Please carry a needle bearing over the free end of a belt pulley, in line with a shaft that the belt would otherwise bend. Take zero at the shaft's centre, level with the top of the pad that you stand on; x points away from the motor.

The pad is 40 x 18, centred at x -45.5. It has M5 threads 12 deep at x -34.5 and -56.5, and 3 mm dowels standing 4 high at (-29.5, 4.5) and (-61.5, -4.5). The belt's strands pass beside it, below the pad's top.

The bearing is a drawn cup, 14 outside and 12 long, and belongs between heights 7.2 and 19.2. Under it turn the pulley's hexagon, 24.6 across and 4.5 high, and a sleeve face 18 across at height 6. From that face a 10 mm pin runs up through the bearing and ends at height 20. The cover leaves a room 35.5 wide and 21 high.

Belt pull is at most 260 N toward the motor. Position matters more than strength, as any offset bends a 6 mm shaft. 800 a year.

Position rules this part, so foot, dowel holes and bearing seat are all machined in one set-up, from 6061-T6, and the top afterwards. It is anodised.

The foot covers the pad, and from it an arm reaches over the pulley between heights 7 and 20. That clears the hexagon by 2.5 mm, the sleeve's face by 1 mm and the cover by 1 mm. The arm is 13 mm deep and 24 wide, which leaves 5 mm of wall round the bearing. The belt pulls almost along the arm's middle, so it hardly bends; 260 N over 24 x 13 mm is under 1 MPa.

The seat is 13.97 mm, a press fit that gives the thin cup its shape. A 12 mm lip at the top stops it at height 19.2, and a slight taper leads it in.

The dowel holes are reamed to 3.02 mm, so the bracket slips on by hand. The screw heads sit at height 11, where M5 x 20 screws get 9 mm of thread.

The part in CadQuery (millimetres):

```python
"""Bearing bracket. Z = 0 lies on the island, the pad that the foot stands on; the bearing's axis passes through the origin."""

import math
import cadquery as cq

LENGTH = 157
WIDTH = 60
EDGE_BREAK = 0.5
BELT_PITCH = 3
BELT_TEETH = 94  # stock length 282
PULLEY_TEETH = 33
CENTRES = (BELT_TEETH - PULLEY_TEETH) * BELT_PITCH / 2
MOTOR_X = 38
AXIS_X = MOTOR_X + CENTRES
M5_CLEAR = 5.5
M5_COUNTERBORE = 10
HOLE_BREAK = 0.3
ISLAND_X = 84
ISLAND_L = 40
ISLAND_PITCH = 22
ISLAND_HOLES = [(ISLAND_X + s * ISLAND_PITCH / 2, 0) for s in (-1, 1)]
NEEDLE_OD = 14
BRACKET_BORE = NEEDLE_OD - 0.03  # R7
SEAT_LEAD = (0.8, 15)  # depth and angle of the cup's lead-in
SEAT_RELIEF = (0.8, 14.4)  # width and diameter of the relief at the shoulder
BRACKET_LIP_D = 12
BRACKET_W = 24
BRACKET_R = 4
BRACKET_TOP = 20
BRACKET_UNDER = 7
BEARING_SEAT = 19.2
FOOT_X = ISLAND_X - AXIS_X  # the foot covers the island
BRACKET_SEAT = 11
BRACKET_HOLES = [(x - AXIS_X, y) for x, y in ISLAND_HOLES]
DOWEL_D = 3  # m6
DOWEL_L = 10
DOWEL_PRESSED = 6  # its length in the island
DOWEL_SLIP = DOWEL_D + 0.02  # reamed, in the bracket
BRACKET_DOWEL_DEPTH = DOWEL_L - DOWEL_PRESSED + 1.5
DOWEL_OFFSET = (16, 4.5)  # from the island's middle
ISLAND_DOWELS = [(ISLAND_X + s * DOWEL_OFFSET[0], s * DOWEL_OFFSET[1]) for s in (-1, 1)]
BRACKET_DOWELS = [(x - AXIS_X, y) for x, y in ISLAND_DOWELS]


def bracket_outline():
    """Round about the bearing, square behind the screws."""
    length = ISLAND_L / 2 - FOOT_X
    half = BRACKET_W / 2
    return (
        cq.Workplane("XY")
        .moveTo(0, -half)
        .threePointArc((half, 0), (0, half))
        .lineTo(-length + BRACKET_R, half)
        .tangentArcPoint((-length, half - BRACKET_R), relative=False)
        .lineTo(-length, -half + BRACKET_R)
        .tangentArcPoint((-length + BRACKET_R, -half), relative=False)
        .close()
    )


def from_below(z):
    """Workplane at height z that faces down, so that holes run upwards; its y is reversed."""
    return cq.Workplane(cq.Plane(origin=(0, 0, z), xDir=(1, 0, 0), normal=(0, 0, -1)))


bracket = bracket_outline().extrude(BRACKET_TOP).faces(">Z").edges().chamfer(EDGE_BREAK)

# the arm reaches over the pulley
bracket = bracket.cut(
    cq.Workplane("XY")
    .box(LENGTH, WIDTH, BRACKET_TOP, centered=(False, True, False))
    .translate((FOOT_X + ISLAND_L / 2, 0, BRACKET_UNDER - BRACKET_TOP))
)

# bearing seat with its shoulder
bracket = (
    bracket.copyWorkplane(from_below(BRACKET_UNDER))
    .pushPoints([(0, 0)])
    .cboreHole(BRACKET_LIP_D, BRACKET_BORE, BEARING_SEAT - BRACKET_UNDER)
    .pushPoints([(0, 0)])
    .cskHole(
        BRACKET_BORE,
        BRACKET_BORE + 2 * SEAT_LEAD[0] * math.tan(math.radians(SEAT_LEAD[1])),
        2 * SEAT_LEAD[1],
        depth=2 * SEAT_LEAD[0],
    )
)
bracket = bracket.cut(
    cq.Workplane("XY", origin=(0, 0, BEARING_SEAT)).circle(SEAT_RELIEF[1] / 2).extrude(-SEAT_RELIEF[0])
)

bracket = (
    bracket.copyWorkplane(cq.Workplane("XY", origin=(0, 0, BRACKET_TOP)))
    .pushPoints(BRACKET_HOLES)
    .cboreHole(M5_CLEAR, M5_COUNTERBORE, BRACKET_TOP - BRACKET_SEAT)
)
bracket = (
    bracket.faces(">Z")
    .edges("%CIRCLE")
    .filter(lambda e: abs(e.radius() - M5_COUNTERBORE / 2) < 1e-6)
    .chamfer(HOLE_BREAK)
)

bracket = (
    bracket.copyWorkplane(from_below(0))
    .pushPoints([(x, -y) for x, y in BRACKET_DOWELS])
    .cskHole(DOWEL_SLIP, DOWEL_D + 2 * HOLE_BREAK, 90, depth=BRACKET_DOWEL_DEPTH)
)

result = bracket
```
